This is the wrap-round skin of a junction box cover on the front of a robot's vertical arm. The arm speeds up at 15 m/s², so keep it light.

Measure from the arm's front face: x to the right, z up, and depth outward. The box's base plate lies on the arm, 10 thick, from x = -118.2 to 38.2 and z = -68 to 68. Two flat ends of 1.5 mm sheet will be joined to the inside of your skin and screwed to the plate's ends, with 0.3 play at each.

At mid-height, cables reach a depth of 66. A cable chain, 50 wide and centred on x = -82, comes in from above. It lies between depths 30 and 65, and its end bracket reaches down to z = 36. The chain stays in place when the cover comes off toward the front. Sixty a year are needed.

One strip of 1.5 mm DC01, cut by laser and folded five times, makes top, front and bottom in a single piece. At this number a press tool would never pay.

The length is 160: the plate's 156.4, two plays of 0.3 and two sheets of 1.5. The height is 140, so the inside clears the plate by 0.5 above and below. The depth is 75, which leaves 7.5 mm in front of the cables. The front's upper and lower corners are bevelled.

The chain decides the opening. It is 56 wide, 3 mm more than the chain on each side, and runs from the skin's rear edge across the top and down the front to z = 30, which is 6 mm below the chain's bracket. Because it is open at the rear edge, the cover pulls straight off past the standing chain. A closed hole would trap it.

The skin has no screw holes; the ends take those. It is powder coated once they are welded in.

CAD program (build123d, mm):

```python
"""Junction skin. Origin and axes as in the brief; depth runs along -y."""

import math
from collections import namedtuple
from build123d import *

SHEET = 1.5  # the skin's thickness
CREASE = 3.5  # outer bend radius
Links = namedtuple("Links", "pitch height width wall anchor hole spacing grams")
SMALL = Links(50, 35, 50, 6, 45, 31, 22, 36)
COVER_GAP = 3  # between a cover's edge and what passes it
LIFT_CHAIN_X = -82
BOX_X = (-120, 40)
BOX = [(0, 70), (-37, 70), (-69, 40), (-75, -4), (-75, -56), (-56, -70), (0, -70)]
BOX_WINDOW_Z = 30
CUT = Mode.SUBTRACT


def outline(points, radius=0):
    with BuildSketch() as sketch:
        Polygon(*points, align=None)
        if radius:
            fillet(sketch.vertices(), radius)
    return sketch.sketch


def prism(sketch, axis, start, end, mode=Mode.ADD):
    """Extrudes a sketch along x (drawn in y, z), y (drawn in x, z) or z."""
    plane = {"x": Plane.YZ.offset(start), "y": Plane.XZ.offset(-start), "z": Plane.XY.offset(start)}[axis]
    extrude(plane * sketch, amount=end - start, dir=[float(axis == name) for name in "xyz"], mode=mode)


def inset(line, distance):
    """A bent line, moved toward its hollow side."""
    corners = [Vector(*point) for point in line]
    runs = [(b - a).normalized() for a, b in zip(corners, corners[1:])]
    hand = math.copysign(1, runs[0].cross(runs[1]).Z)
    normals = [Vector(-run.Y, run.X) * hand for run in (runs[0], *runs, runs[-1])]
    return [tuple(corner + (a + b) * (distance / (1 + a.dot(b))))[:2] for corner, a, b in zip(corners, normals, normals[1:])]


def folded(line, radii, thick):
    """The section of a sheet whose outside follows the line."""
    inner = inset(line, thick)
    with BuildSketch() as section:
        with BuildLine():
            FilletPolyline(*line, radius=radii)
            FilletPolyline(*inner, radius=[radius - thick for radius in radii])
            Line(line[0], inner[0])
            Line(line[-1], inner[-1])
        make_face()
    return section.sketch


def window(line, x0, x1):
    """Cuts a folded cover away along a stretch of its line, square to the sheet."""
    prism(outline(inset(line, -SHEET) + inset(line, 3 * SHEET)[::-1]), "x", x0, x1, CUT)


def at_height(a, b, z):
    return a[0] + (b[0] - a[0]) * (z - a[1]) / (b[1] - a[1]), z


BOX_RADII = [CREASE] * (len(BOX) - 2)

half = SMALL.width / 2 + COVER_GAP
with BuildPart() as skin:
    prism(folded(BOX, BOX_RADII, SHEET), "x", *BOX_X)
    window([*BOX[:3], at_height(*BOX[2:4], BOX_WINDOW_Z)], LIFT_CHAIN_X - half, LIFT_CHAIN_X + half)

result = skin.part
```
